A hinge pin for the toggle linkage of a casting gripper. Four are used in each product, 600 a year.

- The fork has two ears, each 3.85 mm thick, with a 12.3 mm gap. The rear ear is bored 14 mm, the front ear 12 mm.
- A link turns in the gap on a dry bush of 14 mm bore, 12 mm long.
- Only the bush may turn on the pin; the pin must stay still in the fork.
- Walls stand 1 mm from the fork's outer faces, so no clip or head fits outside.
- It is fitted from the rear; two of the four go in after their fork is in place, each through a tapped M16 × 1.5 hole in the rear wall, which is 14.4 mm wide inside its thread.
- Load: up to 9.5 kN across the pin, reversing each cycle.
- No lubrication.

With only 1 mm outside the fork, the pin has to hold itself. It is stepped: a 14 mm journal and a 12 mm seat, pressed into the front ear with 0.03 mm of interference until the shoulder meets the ear. The press fit stops it from turning, and the shoulder sets its depth.

The journal is 16.45 mm long and the seat 4.15 mm, so each end stands 0.3 mm out of its ear and stays 0.7 mm from the wall.

Half the load on the front ear gives 4,750 / (12 × 3.85) = 103 MPa. A dry bush wants a hard, smooth partner, so the pin is turned from 16MnCr5, case-hardened to 58 HRC and ground. Journal, shoulder and seat are ground as one profile, which keeps them concentric.

The model, in CadQuery:

```python
"""Link pin. Its seat is pressed into the fork's front ear, so that only the bush turns. Origin: on the shoulder, z toward the seat."""

import cadquery as cq

PIN_PRESS = 0.03
SMALL_EDGE = 0.3
REAR_CHEEK = 20
EAR_GAP = 12.3
EAR = (REAR_CHEEK - EAR_GAP) / 2
LINK_PIN_D = 14
LINK_RUNNING = 0.03
PIN_SEAT_D, PIN_PROUD = 12, 0.3  # pressed into the front ear, up to the shoulder

seat = (
    cq.Workplane("XY")
    .circle((PIN_SEAT_D + PIN_PRESS) / 2)
    .extrude(EAR + PIN_PROUD)
    .faces(">Z")
    .edges()
    .chamfer(SMALL_EDGE)
)

pin = (
    cq.Workplane("XY")
    .circle((LINK_PIN_D - LINK_RUNNING) / 2)
    .extrude(-(EAR_GAP + EAR + PIN_PROUD))
    .edges("%CIRCLE")
    .chamfer(SMALL_EDGE)
    .union(seat)
)

result = pin
```
